Four posts carry a small electronics shelf above the deck of a buoy's chassis.

- Deck and shelf are aluminium sheets, each 3 mm thick, with 67 mm between their facing sides.
- The posts stand at x = 62 and -62, y = 66 and 108, measured from the hull's axis. Both sheets have 4.5 mm holes there.
- M4 x 10 screws come through the sheets from below and from above.
- Shelf, circuit board and switch weigh about 0.2 kg. Allow for jolts of 10 g when the buoy is set down.
- Dry hull, some condensation. 160 posts a year.
- The shelf must come off from above while the posts stay standing.

Each end needs its own thread, so that the shelf can be unscrewed without loosening the post. A plain round bar, faced to 67 mm and tapped M4 at both ends, is enough. I use 6061-T6 because it turns cleanly and matches the aluminium sheets in damp air.

A 10 g jolt on 0.2 kg is 20 N, 5 N a post. At 67 mm that is 335 N mm, and on a 10 mm bar 3.4 MPa, so strength doesn't choose the diameter. Ten millimetres leaves 3 mm of metal round the thread and gives each sheet a broad, square seat.

The screws enter by 7 mm. The threads are 10 deep, so a screw never bottoms before it clamps. Both ends have 0.5 mm chamfers.

The part in build123d (millimetres):

```python
"""Post."""

from math import radians, tan
from build123d import *

PITCH = {2: 0.4, 3: 0.5, 4: 0.7, 5: 0.8, 6: 1, 6.35: 0.907, 8: 1.25, 12: 1.5, 20: 1.5}
CORE = {2: 1.6, 3: 2.5, 4: 3.3, 5: 4.2, 6: 5, 6.35: 5.5, 8: 6.8, 12: 10.5, 20: 18.5}
POST_D, POST_L, POST_THREAD = 10, 67, 10
BREAK = 0.5  # chamfer on the outer edge of each end
UP = (Align.CENTER, Align.CENTER, Align.MIN)


def half_section(points):
    """A closed outline of (radius, height) in the XZ plane, to be revolved about Z."""
    with BuildSketch(Plane.XZ) as section:
        Polygon(*points, align=None)
    return section.sketch


def turned(points):
    with BuildPart() as part:
        revolve(half_section(points), Axis.Z)
    return part.part


def rims(part, *heights):
    """The round edges of a turned piece that lie at those heights."""
    return [e for e in part.edges().filter_by(GeomType.CIRCLE) if any(abs(e.arc_center.Z - z) < 1e-4 for z in heights)]


def point_of(d):
    """Length of a 118 degree drill point."""
    return d / 2 / tan(radians(59))


def tap_drill_depth(d, thread):
    return round(thread + 3 * PITCH[d], 1)


class Tapped(BasePartObject):
    """A blind tapped hole down the local z axis, drilled three pitches deeper than its thread unless a depth is given."""

    def __init__(self, d, thread, depth=None):
        depth, r = depth or tap_drill_depth(d, thread), CORE[d] / 2
        super().__init__(turned([(0, 0), (d / 2, 0), (d / 2, -thread), (r, -thread), (r, -depth), (0, -depth - point_of(2 * r))]), mode=Mode.SUBTRACT)


def below(x, y, z=0):
    """A place on a face that looks down."""
    return Pos(x, y, z) * Rot(180, 0, 0)


with BuildPart() as part:
    Cylinder(POST_D / 2, POST_L, align=UP)
    chamfer(rims(part, 0, POST_L), BREAK)
    with Locations(Pos(0, 0, POST_L), below(0, 0)):
        Tapped(4, POST_THREAD)

result = part.part
```
